- Job: keep hands and loose cables off a roller chain that drives a crane's travel shaft, 5 m above the floor.
- Datum: the upper sprocket's axis, in the chain's middle plane.
- The lower sprocket's axis is 313.6 mm below and 20 mm outward. The chain runs 66 mm from each axis and is 22 mm wide.
- The gearmotor stands behind the chain, on a steel base 193.9 mm wide, centred on the datum. Each side of the base has two M6 threads, 129.3 mm below the datum and 27 and 45 mm behind the chain's middle plane.
- A bridge chord lies 291 mm below the datum. It begins 69 mm inward and continues inward.
- A ladder ends beside the drive. Its grab rail passes 220 mm inward of the datum and 201 mm above it, so hands do come near.
- It must come off without disturbing the motor or chain.
- Six a year; indoors, dusty.

The chain needs covering in front, at both sides, above and below, while the motor closes most of the back. A U of sheet with two bends covers the front and the sides, and a lid and a floor are welded to its ends. All three are laser-cut from 3.04 mm S235, and the guard is painted after welding.

The base sets the width: 193.9 mm inside, 200 mm outside, so the legs lie flat on its sides. Legs 80 mm deep reach back over the threads, with two 6.6 mm holes in each. Four screws release the guard. It slides 80 mm forward, clear of the chain, and then outward off the travel shaft.

The back's inner face stands 11 mm in front of the chain. The chain's nearest run is 11 mm from a leg.

The guard is 481 mm high. Its lid lies 15 mm above the chain, which hands could reach from the ladder through an open top. The U's back and outer leg run down past the lower sprocket to the floor, 15 mm under the chain. A plain U that stopped above the chord would cover only the top quarter of that sprocket, and would leave bare the place where the chain runs onto it, about 30 mm further down.

The inner leg stops 6 mm above the chord, and the U's back and the floor stop 4 mm beside it, so that the chord closes the inner side. The travel shaft passes through the U's back in a slot 38 mm high, which clears it by 3 mm. The slot is open toward the chord, because the guard could not leave the shaft otherwise.

The guard alone leaves that slot open, and the motor's side too: the gearmotor's case is 130 mm wide, which leaves a gap of 32 mm on each side, only 44 mm from the chain, and the back is open under the base. Three pieces beside the guard close them, and they stay when it comes off.

The chord's designer is asked for a flat of 30 x 10 mm, 70 mm long, welded to the chord's outer side at the travel shaft's height, with its 30 mm upright. It stands in the slot, in the plane of the sheet, and ends 3 mm from the shaft. The guard slides forward over it.

The designer of the motor's base is asked for a plate of the guard's sheet, 190 mm wide and 195 mm high, welded on the base 40 mm behind the chain's middle plane, with a slot open upward for the motor's shaft.

The designer of the travel shaft's hangers is asked to enlarge the one that stands 48 mm behind the chain's middle plane. Its plate must be 186 mm wide, centred on the datum, and reach from 142 to 390 mm below it, with the chord's corner cut out. It then closes the back from the motor's base down to the guard's floor, 4 mm clear of the legs.

With all three in place, no gap round the chain takes a finger. Without them hands can still get in through the slot and from behind, so the drive must not run until they are fitted.

The model, in FreeCAD:

```python
"""Chain guard.

The origin lies on the outer face of the U's back, 25 mm in front of the brief's datum and 99.2 mm below it. x points outward from the bridge, y is up, and z points toward the motor.
"""

import FreeCAD as App
import Part
from FreeCAD import Vector

NX = Vector(-1, 0, 0)
T_SHEET = 3.04
T_HEAVY = 19.05
TOP_CHORD_H = 152.4
CLEAR = {5: 5.5, 6: 6.6, 8: 9, 10: 11, 12: 13.5, 16: 17.5}  # ISO 273 clearance holes
TOP_UNDER = 4920
TOP_TOP = TOP_UNDER + TOP_CHORD_H
DRIVE_SEAT = TOP_TOP + TOP_CHORD_H + T_HEAVY
GUARD_HIGH = 360
GUARD_SCREWS = (52, 70)
GUARD_Z, GUARD_SCREWS_Z = TOP_TOP + 12 + GUARD_HIGH / 2, DRIVE_SEAT - T_HEAVY / 2
across, legs, length, t, radius = 200, 80, GUARD_HIGH, T_SHEET, 4  # a U of sheet, over its outer faces
leg_holes = [(z, GUARD_SCREWS_Z - GUARD_Z) for z in GUARD_SCREWS]  # holes for M6
GUARD_DOWN = 115  # the back and the outer leg run on so far, past the lower sprocket
LINE_AT, LINE_SLOT = (20, 5050 - GUARD_Z), 38  # the travel shaft, and the slot's height
CHORD_CORNER = (4 - 69.2, TOP_TOP + 6 - GUARD_Z)  # 4 beside the chord and 6 above it


def rounded_block(width, high, y, z, r):
    """A block as deep as the legs, from y up and z on, with its two long edges at z rounded."""
    block = Part.makeBox(width, high, legs, Vector(-width / 2, y, z))
    edges = [e for e in block.Edges
             if abs(e.CenterOfMass.z - z) < 1e-4 and abs(abs(e.CenterOfMass.x) - width / 2) < 1e-4]
    return block.makeFillet(r, edges)


top, inside = length / 2, length + GUARD_DOWN  # the lid's underside, and the height from floor to lid
floor = top - inside

part = rounded_block(across, inside + 2 * t, floor - t, 0, radius + t)
# hollow between the welded lid and floor
part = part.cut(rounded_block(across - 2 * t, inside, floor, t, radius))

# room for the chord, which closes this side
chord = Part.makeBox(across, length, 4 * legs,
                     Vector(CHORD_CORNER[0] - across, CHORD_CORNER[1] - length, -2 * legs))
part = part.cut(chord)

# the shaft's slot, open toward the chord
x, y = LINE_AT
r = LINE_SLOT / 2
a = Vector(x - across, y - r, -2 * t)
b = Vector(x, y - r, -2 * t)
c = Vector(x, y + r, -2 * t)
d = Vector(x - across, y + r, -2 * t)
slot = Part.Wire([
    Part.LineSegment(a, b).toShape(),
    Part.Arc(b, Vector(x + r, y, -2 * t), c).toShape(),
    Part.LineSegment(c, d).toShape(),
    Part.LineSegment(d, a).toShape(),
])
part = part.cut(Part.Face(slot).extrude(Vector(0, 0, 4 * t)))

for z, y in leg_holes:
    part = part.cut(Part.makeCylinder(CLEAR[6] / 2, across + 3, Vector(across / 2 + 1, y, z), NX))

result = part.removeSplitter()
Part.show(result)
```
